A ceramic fibre stub has to be joined to a sealed optical box by laser welding. Ceramic can't be welded, so it needs a metal seat. Millimetres from the stub's front face, rearwards:

- the stub's shank is 2.5 in diameter and ends at 4.8, cut at 8 degrees;
- an earthed metal case on the same stub ends at 3.15, and 0.3 of bare ceramic must remain;
- a sliding sleeve with a 3.55 bore, 1.4 long, stands against the box's window face, goes over the seat and is welded to it after alignment;
- the box's window face stands at 5.4, and alignment moves box and sleeve 0.35 either way;
- the stub mustn't shift once the light is set.

200,000 are needed a year.

A plain ring is enough: 3.5 outside, 2.48 bore, 1.6 long. It is turned from 304 bar, which welds well; free-cutting 303 has sulphur that can crack the weld.

The bore is reamed 0.02 under the stub. That is a stretch of 0.8%, several times what the steel takes elastically, so the ring yields and grips hard whatever the last micrometre of its size. A 0.1 chamfer at the front leads the stub in.

The ring runs from 3.45 to 5.05. The front end keeps the 0.3 of bare ceramic, and the rear end just reaches the window when the box is at its nearest. With the box at its farthest, 0.7 of the ring is still inside the sleeve for the weld. The 3.5 outside swells by about 0.015 when the stub is pressed in. That leaves about 0.035 in the sleeve's bore, so it slides without much tilt.

CAD program (FreeCAD, mm):

```python
"""Stub holder. z runs rearwards from the ring's front end, 3.45 behind the stub's front face."""

import FreeCAD as App
import Part
from FreeCAD import Vector

BARREL_D = 3.5
LEAD_IN = 0.1
STUB_D = 2.5
SOCKET_D = STUB_D - 0.02
HOLDER_L = 1.6
d = BARREL_D
bore = SOCKET_D
length = HOLDER_L

piece = Part.makeCylinder(d / 2, length).cut(Part.makeCylinder(bore / 2, length))

front_edges = [e for e in piece.Edges if e.BoundBox.ZMax < 0.01]
mouth = min(front_edges, key=lambda e: e.Length)
piece = piece.makeChamfer(LEAD_IN, [mouth])

result = piece
Part.show(result)
```
